Two of these uprights hold the rear corners of a robot's electronics box. Heights are from the post's foot. It stands on a 30 mm cross bar, through which an M6 screw comes up on the post's axis and enters it by 14 mm. At 279 mm a plate lies on top, held by another M6 screw on the axis, also 14 mm deep.

Panels bear on the post's rear and outer faces, 15 mm from the axis, with M5 screws at 16 and 267 mm. Three shelves bear on the inner face, likewise 15 mm away, with M5 screws at 26, 88 and 198 mm. Expect the shelves to move when the electronics change. The load is small: about 50 N down each post, plus shaking from rough ground. Make ten a year.

With 50 N on it, strength doesn't choose this part; the many screws do. Plain square tube would need a threaded insert at each height, and a new one whenever a shelf moves. A 30 mm T-slot profile takes sliding nuts on all four faces, so the panels and shelves screw on anywhere and nothing is drilled across.

The profile is stock 6063-T6, sawn to 279 mm. Its faces lie 15 mm from the axis, as the panels and shelves ask. The core has a 5 mm hole that is ready for M6, so I tap it 20 mm deep from both ends: the screws enter 14 mm, and the rest is spare. Square saw cuts matter, since the end faces set the box upright. At ten a year, sawing and tapping is all the work there is.

CAD program (build123d, mm):

```python
"""Lower rear post."""

import math
from build123d import *

UP, DOWN = (0, 0, 1), (0, 0, -1)
SIDES = (-1, 1)
HANGING = (Align.CENTER, Align.CENTER, Align.MAX)
TUB_TOP = 358
RAIL = 20
DECK_T = 6
DECK_Z = TUB_TOP + RAIL + DECK_T
POST = 30
POST_TAP = 20
LOWER_TOP = 699
MIDDLE_PLATE_T = 6
BAR_Z = DECK_Z + POST
MID_Z = LOWER_TOP - MIDDLE_PLATE_T


def at(x, y, z, axis=UP, along=None):
    """A place whose z points along axis."""
    return Plane((x, y, z), x_dir=along, z_dir=axis).location


def square(pitch, x=0, y=0):
    return [(x + u * pitch / 2, y + v * pitch / 2) for u in SIDES for v in SIDES]


def drill(places, diameter, depth):
    """Holes that run down from each place."""
    with Locations(*places):
        Cylinder(diameter / 2, depth, align=HANGING, mode=Mode.SUBTRACT)


def holes(points, diameter):
    """Round holes in the sketch at hand."""
    with Locations(*points):
        Circle(diameter / 2, mode=Mode.SUBTRACT)


SLOTS = {20: (5.2, 1.8, 6.3, 11, 1.5, 4.2), 30: (6.2, 3, 9.2, 16, 2, 5)}  # T-slot profile: mouth, lip, depth, width inside, web, core


def profile(size):
    mouth, lip, deep, wide, web, core = SLOTS[size]
    face, off = size / 2, web / math.sqrt(2)
    half = [(face - deep, face - deep - off), (wide / 2 + off, wide / 2), (face - lip, wide / 2), (face - lip, mouth / 2), (face + 1, mouth / 2)]
    with BuildSketch() as section:
        RectangleRounded(size, size, size / 15)
        with PolarLocations(0, 4):
            Polygon(*((x, -y) for x, y in half), *half[::-1], align=None, mode=Mode.SUBTRACT)
        Circle(core / 2, mode=Mode.SUBTRACT)
        if size == POST:
            holes(square(23), 3.5)
    return section.sketch


size = POST
length = MID_Z - BAR_Z
thread = 6

with BuildPart() as bar:
    extrude(profile(size), amount=length)
    drill([at(0, 0, 0, DOWN), at(0, 0, length)], thread, POST_TAP)

result = bar.part
```
